In a mains transformer the coils come within 3 mm of the earthed core legs that run above and below them. An insulating piece is needed on each of these two sides, 20,000 a year in all. It must give at least 3 mm of surface path from copper to core.

Heights are from the coil axis:
- Coil former: flange outer faces 39.7 mm apart, flange edges at 26.9, copper up to 25.2. A moulding scar up to 0.1 mm high may stand on the former's middle wall.
- Each flange has a groove at mid-length, 5.9 wide and 0.3 deep, which ends at height 23.5.
- Core: 37.5 mm thick, window 42 mm long, leg faces 56 mm apart. Both pieces share what the former leaves.
- The coil ends bulge to 31 mm from the axis, front and rear.
- The piece must stay put by itself until the core is fitted.
- Up to 130 °C, flame-retardant.

The former leaves 56 - 53.8 = 2.2 mm for two pieces, so each gets 1.1 mm. I make a shallow channel with a 0.8 mm wall in PA6-GF30 V0, which stands the heat and moulds this thin. A plain open-and-shut mould makes it.

A flat sheet would leave a short way round its edge. Lips 3.5 mm deep hang outside the flanges, so the path runs up the flange, over it and down the lip: about 7 mm. Over the lips the piece is 41.7 mm long, inside the 42 mm window.

Each lip has a key 6 mm wide for the 5.9 mm groove. The 0.1 mm of grip holds the cover until the core shuts it in. The keys reach the groove's end first and leave 0.1 mm above the flange edge for the scar.

At 61 mm from front to rear, it reaches 11.7 mm past each core face and shields the coil ends from the leg's edges.

The part in CadQuery (millimetres):

```python
"""Cover. A channel between coils and outer leg; its lips lengthen the path round the flanges.

Z = 0 is the underside of the flat wall, 27 mm above the coil axis; the lips point down.
"""

from math import radians, tan
import cadquery as cq

DRAFT = 0.5
SLOPE = tan(radians(DRAFT))
FLANGE_X = 19.85
COVER_L, COVER_T, LIP, COVER_PLAY = 61, 0.8, 3.5, 0.15
KEY_W = 6
KEY_DEPTH = 0.3
KEY_R = 1

inside = 2 * (FLANGE_X + COVER_PLAY + LIP * SLOPE)
cover = (
    cq.Workplane("XY", origin=(0, 0, -LIP))
    .rect(inside + 2 * COVER_T, COVER_L)
    .extrude(LIP + COVER_T, taper=DRAFT)
    .edges("|Y")
    .edges(">Z")
    .fillet(COVER_T)
)
channel = (
    cq.Workplane("XY", origin=(0, 0, -LIP))
    .rect(inside, 2 * COVER_L)
    .extrude(LIP, taper=DRAFT)
)
key = (
    cq.Workplane("YZ", origin=(FLANGE_X - KEY_DEPTH, 0, 0))
    .center(0, -LIP / 2)
    .rect(KEY_W, LIP)
    .extrude(COVER_T)
    .edges("|X")
    .edges("<Z")
    .fillet(KEY_R)
)

result = cover.cut(channel).union(key).union(key.mirror("YZ"))
```
